The floor of a chiller cabinet carries 71 kg, counted twice for door thresholds, on four M10 castor stems at x ±110, y 85 and 592, seated at z 70 (mm; x from the centreline, y forward from the cabinet's rear face, z from the floor). On it stand a compressor (M6 at x -115 and 75, y 240 and 380), a motor (M6 at x -88 and -12, y 38 and 206), a condenser (M5 at x -160 and 136, y 514 and 540), an accumulator (M8 stud at 140, 215), pipe supports (M5 at 110 and 155, 401; 126.5, 432.5) and earth screws (M5 at -150 and -125, 38; ±125, 448). Rear and front panels lie against it at y 1.21 and 618.79, fixed at x 0 and ±133, by 4.8 mm rivets at z 54 and M5 screws at z 89.4, and their sides fold round it at x ±179.6; the side panels' 6 mm wide hems hook under it at x ±177.8, down to z 46.2; condensate may drip on it, and 2,000 are needed a year.

Everything hangs between two castor rows 507 mm apart, so bending settles the sheet. Each side flange takes half of 1,393 N: 697 x 507 / 8 = 44,200 N·mm. In 3.42 mm steel a 25.4 mm deep flange has a section modulus of 368 mm³, which gives 120 MPa even with the deck ignored. In 1.21 mm sheet it would be 340 MPa.

The pan is cut flat and bent from galvanised steel, since it may get wet. The sides turn down to z 48 and enter the hems; the rear turns down to z 45 for the rivets. The front turns up by 25 mm, because its screws sit above the deck, and this leaves the castors' pedals free. The flanges stop short of each other, so the corners stay open and need no welding.

Threads come from clinch nuts: holes of 6.4 mm for M5 and 8.7 mm for M6. The castor stems pass through 10.5 mm holes and take nuts on top.

The part in CadQuery (millimetres):

```python
"""Base."""

import cadquery as cq

DEPTH = 620
SKIRT = 45
T, BASE_T = 1.21, 3.42  # 18 and 10 gauge, bent to an inner radius of one thickness
RIVET_HOLE = 4.9
STUD_HOLE = 9
CLINCH = {5: 6.4, 6: 8.7}  # self-clinching nuts: hole
SIDE_X = 182
WALL_X = SIDE_X - T
BASE_X = WALL_X - T - 0.5
CASTOR_H = 70
CASTORS = [(x, y) for y in (85, 592) for x in (-110, 110)]  # the two front pedals reach 31 beyond the cabinet
DECK = CASTOR_H + BASE_T
KERB = DECK + 25  # the base's front flange turns up, and leaves the pedals free
EVAP_X = 69
EVAP_PORT_X = 22
GAS_X = EVAP_X + EVAP_PORT_X
PUMP = (30, 122)
MOTOR_FEET = [(x, y) for x in (-118, -42) for y in (-84, 84)]
COIL_X = -12
COMPRESSOR, MOUNTS = (-20, 310), [(x, y) for x in (-95, 95) for y in (-70, 70)]
ACCUMULATOR = (140, 215)
TEE = 6
LINK = 36
RISER_X = 162
BYPASS_TEE_Y = 350
DRIER_Y = 420
CLIP_Y, CLIP_REACH = BYPASS_TEE_Y + TEE + LINK / 2, 12.5  # P-clips: from the tube to the screw
POST_Y = CLIP_Y + 14

RIVETS = [(x, 54) for x in (-133, 0, 133)]
FRONT_SCREWS = [(x, KERB - 9) for x, _ in RIVETS]
FOOT_SCREWS = [(COIL_X + s * 148, y) for s in (-1, 1) for y in (514, 540)]
POST_SCREWS = [(x, POST_Y + 13) for x in (110, 155)]
BASE_CLIP = ((GAS_X + RISER_X) / 2, DRIER_Y + CLIP_REACH)  # beside the drier
EARTH_Y = 448
EARTH_SCREWS = [(-150, 38), (-125, 38), (-125, EARTH_Y), (125, EARTH_Y)]  # inlet, terminal block, sides
MOTOR_BOLTS = [(PUMP[0] + x, PUMP[1] + y) for x, y in MOTOR_FEET]
MOUNT_BOLTS = [(COMPRESSOR[0] + x, COMPRESSOR[1] + y) for x, y in MOUNTS]

half, short, front = BASE_X, 2 * BASE_T + 0.5, DEPTH - T - BASE_T

# deck with the two side flanges turned down
length, height = DEPTH - 2 * (T + short), DECK - SKIRT - 3
floor = cq.Workplane("XY", origin=(0, DEPTH / 2, SKIRT + 3))
inside = (
    floor.box(2 * (half - BASE_T), length, height - BASE_T, centered=(True, True, False))
    .edges("|Y and >Z").fillet(BASE_T)
)
sides = (
    floor.box(2 * half, length, height, centered=(True, True, False))
    .edges("|Y and >Z").fillet(2 * BASE_T)
    .cut(inside)
)

# deck with the rear flange turned down and the front flange turned up
ends = (
    cq.Workplane("YZ")
    .polyline([
        (front, KERB), (front, DECK), (T, DECK), (T, SKIRT),
        (T + BASE_T, SKIRT), (T + BASE_T, DECK - BASE_T),
        (front + BASE_T, DECK - BASE_T), (front + BASE_T, KERB),
    ])
    .close()
    .extrude(half - short, both=True)
)
for y, z, radius in (
    (front, DECK, BASE_T),
    (front + BASE_T, DECK - BASE_T, 2 * BASE_T),
    (T, DECK, 2 * BASE_T),
    (T + BASE_T, DECK - BASE_T, BASE_T),
):
    ends = ends.edges(cq.selectors.NearestToPointSelector((0, y, z))).fillet(radius)

base = sides.union(ends)

# holes in the rear and front flanges
upright = cq.Workplane("XZ")
base = base.copyWorkplane(upright).pushPoints(RIVETS).hole(RIVET_HOLE)
base = base.copyWorkplane(upright).pushPoints(FRONT_SCREWS).hole(CLINCH[5])

# holes in the deck
deck = cq.Workplane("XY", origin=(0, 0, DECK))
for places, d in (
    (CASTORS, 10.5),
    ([ACCUMULATOR], STUD_HOLE),
    (FOOT_SCREWS + EARTH_SCREWS + POST_SCREWS + [BASE_CLIP], CLINCH[5]),
    (MOTOR_BOLTS + MOUNT_BOLTS, CLINCH[6]),
):
    base = base.copyWorkplane(deck).pushPoints(places).hole(d)

result = base
```
